A turning gripper head needs a hard stop at each end of its 180° swing. This part rides under the head's bracket and strikes two fixed M6 set screws.

Take the swing axis and the bracket's underside as datum. At mid swing the part hangs on one side of the axis. The bracket there has M5 threads 24.5 either side of the centre line, 45 from the axis, and 4 mm dowels 15 either side, 42.5 from the axis. The bracket's edge is at 51.5.

After 90° of turn either way, a side of the part must meet a screw tip 33 mm from the axis. The screw stands 35 mm out along the part and 12.5 mm below the bracket. A turning table and a fixed ring, 76 across at most, lie inside it, and the fixed housing lies 21 mm below.

The drive presses with 6.5 N m, half a million times a year. A proximity switch may want a steel target on the centre line. Coolant, chips; 500 wanted yearly.

At a lever of 35 mm the drive presses with 6.5 / 0.035 = 186 N. That is little, but it comes as a knock on a small screw tip, and aluminium would dent and let the end position drift. So the lug is C45, milled in two set-ups, hardened where the screws strike and nickel plated against coolant.

It is 66 wide, which puts both striking faces 33 mm from the centre line. At 15 mm thick it covers the screw's flat tip and stays 6 mm clear of the housing. A hollow of 38.5 mm radius passes round the 76 mm ring with 0.5 mm to spare.

Two M5 screws, sunk from below, hold it. One dowel meets a hole and the other a slot, so their spacing may vary a little. The slot points along the knocks, so the dowel in the hole takes them alone, and the other keeps the lug from turning. A sunk M6 thread in the middle takes a screw whose head is the switch's target.

CAD program (FreeCAD, mm):

```python
"""Stop lug. Its seat lies on z = 0."""

import math
import FreeCAD as App
import Part
from FreeCAD import Vector

CLEAR = {3: 3.4, 4: 4.5, 5: 5.5, 6: 6.4, 10: 10.5}
REAM_STOCK = 0.2
POINT = 140  # carbide drills
LEAD = 0.3  # lead-in of small holes
EDGE = 0.5  # chamfer of the outline's corners
SLIP = 0.03  # play of a dowel across its slot
DOWEL_D, DOWEL_DEPTH, DOWEL_DRILLED = 4, 5.5, 6.3  # an H7 hole, its depth, the depth of the drill before it
DOWEL_FLOAT = 1  # a pair of dowels meets a hole and a slot, this much longer than wide, that points at the hole
BRACKET_L = 103
LUG_HALF, LUG_IN, LUG_T, LUG_CLEAR = 33, 27.5, 15, 77
LUG_SCREW_X, LUG_SCREW_Y, LUG_CBORE, LUG_SUNK = 24.5, 45, 9.5, 5.5
LUG_DOWEL_X, LUG_DOWEL_Y = 15, 42.5  # the lug has a hole for one and a slot for the other
FLAG_CBORE, FLAG_SUNK, FLAG_TAP = 10.6, 3, 6  # a screw head for a proximity switch
SIDES = (1, -1)
LUG_DOWELS = [Vector(side * LUG_DOWEL_X, -LUG_DOWEL_Y, 0) for side in SIDES]


def counterbored(x, y, cbore, sunk, d):
    """A hole through the lug, with its counterbore in the underside."""
    origin = Vector(x, y, -LUG_T)
    return Part.makeCylinder(cbore / 2, sunk, origin).fuse(Part.makeCylinder(d / 2, LUG_T, origin))


def reamed():
    """A dowel's hole down from the origin, with a lead-in and the last drill's point."""
    r = DOWEL_D / 2
    core = r - REAM_STOCK / 2
    tip = DOWEL_DRILLED + core / math.tan(math.radians(POINT / 2))
    outline = [
        (0, 0),
        (r + LEAD, 0),
        (r, -LEAD),
        (r, -DOWEL_DEPTH),
        (core, -DOWEL_DEPTH),
        (core, -DOWEL_DRILLED),
        (0, -tip),
        (0, 0),
    ]
    wire = Part.makePolygon([Vector(x, 0, z) for x, z in outline])
    return Part.Face(wire).revolve(Vector(0, 0, 0), Vector(0, 0, 1), 360)


def slot_face(width, z):
    h, r = DOWEL_FLOAT / 2, width / 2
    return Part.Face(Part.Wire([
        Part.LineSegment(Vector(-h, -r, z), Vector(h, -r, z)).toShape(),
        Part.Arc(Vector(h, -r, z), Vector(h + r, 0, z), Vector(h, r, z)).toShape(),
        Part.LineSegment(Vector(h, r, z), Vector(-h, r, z)).toShape(),
        Part.Arc(Vector(-h, r, z), Vector(-h - r, 0, z), Vector(-h, -r, z)).toShape(),
    ]))


def slotted():
    """A dowel's slot down from the origin, with a lead-in: its flanks locate, and along X the dowel is free."""
    width = DOWEL_D + SLIP
    mouth = slot_face(width + 2 * LEAD, -LEAD).extrude(Vector(0, 0, 2 * LEAD))
    bottom = [e for e in mouth.Edges if abs(e.CenterOfMass.z + LEAD) < 1e-4]
    mouth = mouth.makeChamfer(LEAD, bottom)
    shaft = slot_face(width, -LEAD).extrude(Vector(0, 0, LEAD - DOWEL_DEPTH))
    return mouth.fuse(shaft).removeSplitter()


def lug_outline():
    x, top, bottom = LUG_HALF, -LUG_IN, -BRACKET_L / 2
    points = [
        (-x + EDGE, bottom),
        (x - EDGE, bottom),
        (x, bottom + EDGE),
        (x, top - EDGE),
        (x - EDGE, top),
        (-x + EDGE, top),
        (-x, top - EDGE),
        (-x, bottom + EDGE),
        (-x + EDGE, bottom),
    ]
    return Part.Face(Part.makePolygon([Vector(px, py, 0) for px, py in points]))


lug = lug_outline().extrude(Vector(0, 0, -LUG_T))
# passes round the turning table and the fixed ring
lug = lug.cut(Part.makeCylinder(LUG_CLEAR / 2, LUG_T + 2, Vector(0, 0, -LUG_T - 1)))
for side in SIDES:
    lug = lug.cut(counterbored(side * LUG_SCREW_X, -LUG_SCREW_Y, LUG_CBORE, LUG_SUNK, CLEAR[5]))
lug = lug.cut(counterbored(0, -LUG_SCREW_Y, FLAG_CBORE, FLAG_SUNK, FLAG_TAP))
hole, slot = LUG_DOWELS
lug = lug.cut(reamed().translated(hole))
lug = lug.cut(slotted().translated(slot))

result = lug.removeSplitter()
Part.show(result)
```
